This crank turns about the shoulder of a palletizing robot and moves the upper arm through a rod, with up to 12,500 N m. Measured from the shoulder axis and the robot's middle plane, a gearbox output meets it 160 mm to the right, with an 80 mm pilot, twelve M16 screws and a 12 mm dowel on a 236 mm circle; from 102 to 74 mm to the right it carries the inner ring of a 110 mm bearing, on which the lower arm's hub turns, 212 mm in radius and starting at 102. The rod's eye, 57 mm wide with its spacers on a 50 mm pin, lies in the middle plane 500 mm behind the axis at 0°, with the rod at 20° to 160° to the crank, and travel from −20° to 120°, positive as the eye rises, must end softly at a fixed 40 mm pin, 243 mm from the axis and 60° below the forward horizontal. At 0° an 8 mm calibration pin must pass through the crank into a hole in the frame's wall, which stands 165 mm to the right; the hole lies 53.7 mm behind the axis and 231.8 mm below it. 200 are needed a year.

At full torque the rod pulls with 12,500 / 0.5 = 25 kN when it stands square to the arm, and with 25 / sin 20° = 73 kN when the elbow is at either end of its range. It pulls in the middle plane, while the gearbox drives from the right, so the arm has to step sideways on its way back.

That shape suits a casting in ductile iron. A welded one would have its seams in the bend. A core hollows it out between the step and the fork.

The hub is a disc of 205 radius and about 48 thick, which fits between gearbox and lower arm with 10 mm to spare. A stub on its inner face takes the bearing.

At the rear a fork holds the pin on both sides. Each prong is 31 thick, so the pin presses on it with at most 36,500 / (31 × 50) = 24 MPa. Two lugs on the disc, wider at the root, carry polyurethane buffers that meet the fixed pin just past the ends of travel.

It is milled from both sides. The fork is broached, and its bores are drilled from the solid and ground in line.

The part in CadQuery (millimetres):

```python
"""Parallel arm."""

import math
import cadquery as cq

CRANK = 500
DRAFT = 1.5
EDGE_BREAK = 0.3  # on the cut edges of pieces that are too large to tumble
LEAD_SLOPE = math.tan(math.radians(30))
PIN_LEAD = 0.2
RUN_OUT = 5
DOWEL_PLAY = 0.02
GAUGE_D = 8  # at each axis' zero, two reamed holes stand in line for the calibration pin
PITCH = {3: 0.5, 4: 0.7, 5: 0.8, 6: 1, 8: 1.25, 10: 1.5, 12: 1.75, 16: 2, 20: 2.5, 24: 3}
CLEAR = {3: 3.4, 4: 4.5, 5: 5.5, 6: 6.6, 8: 9, 10: 11, 12: 13.5, 16: 17.5, 20: 22, 24: 25}
LEFT = (0, 1, 0)
RIGHT = (0, -1, 0)


def polar(r, angle, about=(0, 0)):
    return about[0] + r * math.cos(math.radians(angle)), about[1] + r * math.sin(math.radians(angle))


def ring_of(r, count, first=0, about=(0, 0)):
    return [polar(r, first + k * 360 / count, about) for k in range(count)]


def turned_by(point, angle, about=(0, 0)):
    c, s = polar(1, angle)
    return about[0] + point[0] * c - point[1] * s, about[1] + point[0] * s + point[1] * c


CARRIER_SCREWS = [polar(118, a + b) for a in (0, 120, 240) for b in (-19.5, -6.5, 6.5, 19.5)]
CARRIER_DOWEL_AT = (-118, 0)
STOP_R = 243
STOP_D = 40
AXIS_3_STOP = 300


def pin_bore(at, mouth, end, d):
    """Drilled from the solid and ground, from one y to another."""
    return (at[0], mouth, at[1]), LEFT if end > mouth else RIGHT, d, abs(end - mouth) + 2, PIN_LEAD


OUTPUT_Y = 160
HUB_RIGHT = -102
HUB_PILOT = 80
BUFFER_H = 40
LUG_TIP_T = 36
LUG_ROOT_T = 76
OUTPUT_PAD_R = 150
AXIS_3_RANGE = (-20, 120)
OVERRUN = 1.5
BUFFER_GAP = math.degrees(math.asin((STOP_D / 2 + BUFFER_H) / STOP_R)) + OVERRUN


def lug_angles(stop, travel):
    """Where the two buffer lugs stand on a hub, and the way each faces."""
    return (stop + travel[1] + BUFFER_GAP, -1), (stop + travel[0] - BUFFER_GAP, 1)


def buffer_seats(stop, travel, y):
    seats = []
    for a, way in lug_angles(stop, travel):
        x, z = polar(STOP_R, a)
        tx, tz = polar(1, a + 90)
        seats.append(((x, y, z), (way * tx, 0, way * tz)))
    return seats


def gauge_place(stop, travel, lug):
    """The calibration hole in a buffer lug."""
    a, way = lug_angles(stop, travel)[lug]
    return turned_by((GAUGE_R, -way * 30), a)


def fork_bores(x, z, outside, inside):
    """Both prongs in line."""
    return [pin_bore((x, z), s * outside, s * inside, JOURNAL_D + FORK_PLAY) for s in (1, -1)]


BUFFER_Y, GAUGE_R, JOURNAL_D, FORK_PLAY, STACK_PLAY = 135, 236, 49.98, 0.04, 0.1
PARALLEL_BUFFERS = buffer_seats(AXIS_3_STOP, AXIS_3_RANGE, -BUFFER_Y)
PARALLEL_GAUGE_AT = gauge_place(AXIS_3_STOP, AXIS_3_RANGE, 1)
DISC_IN, DISC_R, FORK_IN, FORK_OUT, FORK_R, FORK_BOSS_R = -112, 205, 28.5, 60, 66, 44
STUB_D, STUB_ROOT = 109.9, HUB_RIGHT - 1  # the hub bearing finds its place along the stub, and is bonded there
PARALLEL_SIDE = [(0, 0, DISC_R), (-335, 127, -138), (-CRANK, 0, FORK_R + 3), (-300, -80, 52)]
PARALLEL_PLAN = [
    (290, -OUTPUT_Y),
    (290, DISC_IN),
    (-228, DISC_IN),
    (-345, FORK_OUT - 2),
    (-600, FORK_OUT - 2),
    (-600, -FORK_OUT + 2),
    (-425, -FORK_OUT + 2),
    (-262, -OUTPUT_Y + 2),
    (-215, -OUTPUT_Y + 2),
]
TOOLING_HOLES = ring_of(184, 3, 60)  # hold it on the mill
PARALLEL_CLAMP_HOLES = [((x, -OUTPUT_Y, z), LEFT, CLEAR[6], 52) for x, z in TOOLING_HOLES]
PARALLEL_FACE_HOLES = [
    *[((x, -OUTPUT_Y, z), LEFT, 16, 42, 34) for x, z in CARRIER_SCREWS],
    ((CARRIER_DOWEL_AT[0], -OUTPUT_Y, CARRIER_DOWEL_AT[1]), LEFT, 12 + DOWEL_PLAY, 22.5),
]
PARALLEL_LUG_HOLES = [
    *[(at, tuple(-v for v in way), 10, 21, 16) for at, way in PARALLEL_BUFFERS],
    ((PARALLEL_GAUGE_AT[0], 3 - OUTPUT_Y, PARALLEL_GAUGE_AT[1]), LEFT, GAUGE_D, 50),
]
PARALLEL_PILOT = ((0, -OUTPUT_Y, 0), LEFT, HUB_PILOT, 21)
ROD_FORK = fork_bores(-CRANK, 0, FORK_OUT, FORK_IN + STACK_PLAY / 2)
HUB_BEARING = (110, 170, 28)


def side(y):
    """The side view's plane at y: its x and y are the robot's x and z."""
    return cq.Workplane("XZ", origin=(0, y, 0))


def belt_arcs(circles):
    """Start, middle and end of each arc of a belt laid counter-clockwise round (x, y, r) circles; a negative r is a hollow corner."""
    ways = []
    for (x0, y0, r0), (x1, y1, r1) in zip(circles, circles[1:] + circles[:1]):
        ways.append(math.degrees(math.atan2(y1 - y0, x1 - x0) - math.acos((r0 - r1) / math.hypot(x1 - x0, y1 - y0))))
    arcs = []
    for (x, y, r), before, after in zip(circles, ways[-1:] + ways, ways):
        sweep = (after - before) % 360 - 360 * (r < 0)
        arcs.append([polar(r, before + sweep * f, (x, y)) for f in (0, 0.5, 1)])
    return arcs


def belt(plane, circles):
    (start, middle, end), *others = belt_arcs(circles)
    outline = plane.moveTo(*start).threePointArc(middle, end)
    for start, middle, end in others:
        outline = outline.lineTo(*start).threePointArc(middle, end)
    return outline.close()


def across(circles, y0, y1, draft=0):
    """A side-view outline raised from y0 to y1."""
    return belt(side(y0), circles).extrude(y0 - y1, taper=draft)


def disc(x, r, y0, y1):
    return side(y0).center(x, 0).circle(r).extrude(y0 - y1)


def turned(shape, at, along):
    """A tool turned from (radius, depth) points, set in place."""
    tool = cq.Workplane("XZ").polyline(shape).close().revolve(360, (0, 0, 0), (0, 1, 0))
    return tool.val().moved(cq.Location(cq.Plane(origin=at, normal=along)))


def drilled(at, along, d, depth, thread=0):
    """Drilled, reamed and tapped holes; threads are plain, at their major diameter."""
    r = (round(d - PITCH[d] + 0.01, 1) if thread else d) / 2
    step = [(d / 2, thread), (r, thread)] if thread else []
    shape = [(0, -1), (d / 2, -1), *step, (r, depth - 0.6 * r), (0, depth)]
    return turned(shape, at, along)


def fitted(at, along, d, depth, lead=0.6):
    """The room that a fitted bore takes, with its lead-in."""
    r = d / 2
    shape = [
        (0, -RUN_OUT),
        (r + lead + RUN_OUT * LEAD_SLOPE, -RUN_OUT),
        (r, lead / LEAD_SLOPE),
        (r, depth),
        (0, depth),
    ]
    return turned(shape, at, along)


def lug_outlines(stop, travel):
    corners = [(266, 4, 4), (266, LUG_TIP_T - 4, 4), (176, LUG_ROOT_T + 6, 4), (176, 4, 4)]
    return [[(*turned_by((r, -way * v), a), k) for r, v, k in corners[::-way]] for a, way in lug_angles(stop, travel)]


def fork_gap(x, x0, x1):
    """The slot for the parallel rod's eye, with a machined boss in each prong."""
    gap = cq.Workplane("XY").box(x1 - x0, 2 * (FORK_IN + 3), 400).translate(((x0 + x1) / 2, 0, 0))
    # The ground faces inside a fork; their slopes lead the rod's eye in.
    height = 3 - STACK_PLAY / 2
    for s in (1, -1):
        gap = gap.cut(cq.Solid.makeCone(41, 41 - height, height, cq.Vector(x, s * (FORK_IN + 3), 0), cq.Vector(0, -s, 0)))
    return gap


# Cast arm
arm = across(PARALLEL_SIDE, DISC_IN - 2, -OUTPUT_Y, DRAFT).union(across(PARALLEL_SIDE, DISC_IN - 2, FORK_OUT, DRAFT))
arm = arm.intersect(cq.Workplane("XY", origin=(0, 0, -300)).polyline(PARALLEL_PLAN).close().extrude(600))
arm = arm.cut(belt(cq.Workplane("XY", origin=(0, 0, -300)), [(-318, -68, 14), (-368, 17, 14), (-420, -17, 14)]).extrude(600))

# Output pad and fork
arm = arm.union(disc(0, OUTPUT_PAD_R, DISC_IN - 10, -OUTPUT_Y))
arm = arm.union(disc(-CRANK, FORK_BOSS_R, -FORK_OUT, FORK_OUT).faces("<Y or >Y").edges().chamfer(EDGE_BREAK))
arm = arm.cut(fork_gap(-CRANK, -600, -366))

# Buffer lugs
for lug in lug_outlines(AXIS_3_STOP, AXIS_3_RANGE):
    arm = arm.union(across(lug, DISC_IN - 1, 3 - OUTPUT_Y))

# Bearing stub
arm = arm.union(disc(0, 62, DISC_IN, STUB_ROOT))
arm = arm.union(disc(0, STUB_D / 2, STUB_ROOT, HUB_RIGHT + HUB_BEARING[2]).faces(">Y").edges().chamfer(0.6))

# Bores and holes
arm = arm.cut(fitted(*PARALLEL_PILOT)).cut(disc(0, HUB_PILOT / 2 + 3, -140, 0))
for seat in ROD_FORK:
    arm = arm.cut(fitted(*seat))
for hole in PARALLEL_CLAMP_HOLES + PARALLEL_FACE_HOLES + PARALLEL_LUG_HOLES:
    arm = arm.cut(drilled(*hole))

result = arm
```
